Under the table of an inspection station, a bearer runs from front to back on each side, parallel to the outer rail. Part of the way along it needs a tie to that rail, which also supports the table. That tie is your part; 20 a year.

Take the bearer's face as zero. The rail's face is at 226 mm. Both are slot-8 profile, 40 mm high, with the slot at mid-height and lips 4 mm thick. Access holes for a 5 mm key are already drilled through them opposite the joint.

The tie's top must be level with theirs, since the table lies on all three. One M8 screw comes down through the table at 174 mm and must find a hold in the tie.

Reckon with 400 N downward at mid-length, from someone leaning on the table. Dry, indoors.

The tie sits between two 40 mm profiles and must be level with them on top, so a piece of the same 40 x 40 mm slot-8 profile fits without packing. It is sawn to 226 mm, the distance between the two faces.

Each end has one core hole in the middle, at the height of the neighbours' slots. I tap it M8, 20 mm deep. An M8 x 20 button-head screw with its head behind a 4 mm lip enters by 16 mm and is tightened through the access hole.

The table screw at 174 mm needs no machining: a slot nut slides along the top slot to meet it, which also takes up an error of the table's hole along the tie.

With 400 N in the middle each end carries 200 N, which one clamped M8 holds. The strut needs no cross holes of its own.

CAD program (CadQuery, mm):

```python
"""Strut, drawn along z about its mid-length: the bearer's face is at z = -113, the rail's at z = 113. Any of its four sides can be the top."""

import cadquery as cq

TABLE_X = 1070
GRID = 40
PROFILE_R = 3
CORE_D = 6.8
SLOT = [(4.1, 21), (4.1, 16), (10.5, 16), (10.5, 12.2), (5.8, 7.5)]
VOID, VOID_AT = 5, 15.2
RAIL_TAP = 20
CROSS_L = TABLE_X - 4 * GRID
BEARER_X = 209
STRUT_L = CROSS_L / 2 - BEARER_X - GRID / 2


def symmetric(half):
    return half + [(-x, y) for x, y in reversed(half)]


length = STRUT_L
thread = RAIL_TAP

slot = cq.Workplane("XY").polyline(symmetric(SLOT)).close().extrude(length / 2, both=True)
voids = (
    cq.Workplane("XY")
    .workplane(offset=-length / 2)
    .rarray(2 * VOID_AT, 2 * VOID_AT, 2, 2)
    .rect(VOID, VOID)
    .extrude(length)
    .edges("|Z")
    .fillet(1)
)

piece = cq.Workplane("XY").box(GRID, GRID, length).edges("|Z").fillet(PROFILE_R)
for angle in (0, 90, 180, 270):
    piece = piece.cut(slot.rotate((0, 0, 0), (0, 0, 1), angle))

result = (
    piece.cut(voids)
    .faces(">Z")
    .workplane(origin=(0, 0, 0))
    .hole(CORE_D)
    .faces(">Z")
    .workplane(origin=(0, 0, 0))
    .hole(8, thread)
    .faces("<Z")
    .workplane(origin=(0, 0, 0))
    .hole(8, thread)
)
```
